A signal conductor carrying as little as 1e-13 A runs up the axis of a vacuum instrument, close to leads with 755 V of RF. It needs an earthed screen.

From the flange floor, z = 0:
- The flange has a ring groove, 13.0 mm outside, 9.8 mm inside, 1 mm deep.
- A plate at the top has a 13.0 mm socket from z = 137 to 141. Parts may not jam between flange and plate.
- The conductor is 6.35 mm square, then a 7.94 mm round cup from z = 122 to 140, steadied by a 10.6 mm ceramic disc.
- At z = 133.5, toward 180°, ions leave the cup by a 6.4 mm window.
- At z = 44.5, toward 180°, a live hexagon spacer, 4 mm across flats, comes out.
- At z = 12.5, toward 270°, an M2 set screw must be put in and turned from outside.

200 °C bake; 300 a year.

A closed earthed tube screens best, so I start from stock tube and open it only where something has to pass.

Stock of 12.7 x 0.9 mm in 304L fits the 13.0 mm groove and socket. Its 10.9 mm bore takes the 10.6 mm ceramic disc and clears the corners of the square conductor by almost 1 mm. The tube is cut and faced to 141.5 mm. It starts 1 mm down in the groove and ends at z = 140.5, so 3.5 mm of it is guided by the plate and 0.5 mm stays free above. A few laser stitches join it to the flange at the groove: they earth it, keep its holes facing their parts and leave the groove vented.

Three holes go through one wall only:
- 9 mm for the ions, wider than the cup's 6.4 mm window, so the edge stays out of their way.
- 7 mm for the live spacer, with 1.2 mm left at its corners.
- 3 mm for the M2 set screw and its key.

The opposite wall stays whole at each of them.

The part in OpenSCAD (millimetres):

```openscad
// Signal shield. Here z = 0 is its lower end, 1 mm below the flange floor.

$fn = 96;
eps = 0.01;

FRONT = -90;
EXIT_T = 6;
EXIT_RECESS = 1;
APERTURE_T = 1;
POST_L = 137;
COUPLING_Z = 9;
SET_SCREW_ZS = [3.5, 10.5];
BIAS_ANGLE = 180;
SHIELD_D = 12.7;
SHIELD_WALL = 0.9;
SHIELD_DIP = 1;
SHIELD_END_PLAY = 0.5;
MULTIPLIER_H = 90;
MULTIPLIER_RISE = 1.5;
MULTIPLIER_FUNNEL = 5;
MULTIPLIER_LUG = 4;
SHIELD_BORE = SHIELD_D - 2 * SHIELD_WALL;
SHIELD_SEAT = EXIT_T - EXIT_RECESS - APERTURE_T;
SHIELD_L = SHIELD_DIP + POST_L + SHIELD_SEAT - SHIELD_END_PLAY;
MULTIPLIER_Z = POST_L + MULTIPLIER_RISE - MULTIPLIER_H;
COLLECTOR_Z = MULTIPLIER_Z - MULTIPLIER_LUG;
FUNNEL_Z = MULTIPLIER_Z + MULTIPLIER_H - MULTIPLIER_FUNNEL;
// diameter, angle, height above the flange floor
SHIELD_WINDOWS = [
    [9, BIAS_ANGLE, FUNNEL_Z],
    [7, BIAS_ANGLE, COLLECTOR_Z],
    [3, FRONT, COUPLING_Z + SET_SCREW_ZS[0]]
];

// Children placed off the axis, with their z pointing outward.
module radial(r, angle, z) {
    rotate([0, 0, angle])
        translate([r, 0, z])
            rotate([0, 90, 0])
                children();
}

module tube(d, bore, length) {
    difference() {
        cylinder(d = d, h = length);
        translate([0, 0, -eps])
            cylinder(d = bore, h = length + 2 * eps);
    }
}

module shield() {
    difference() {
        tube(SHIELD_D, SHIELD_BORE, SHIELD_L);
        // Each window goes through one wall only.
        for (w = SHIELD_WINDOWS)
            radial(0, w[1], w[2] + SHIELD_DIP)
                cylinder(d = w[0], h = SHIELD_D / 2 + eps);
    }
}

shield();
```
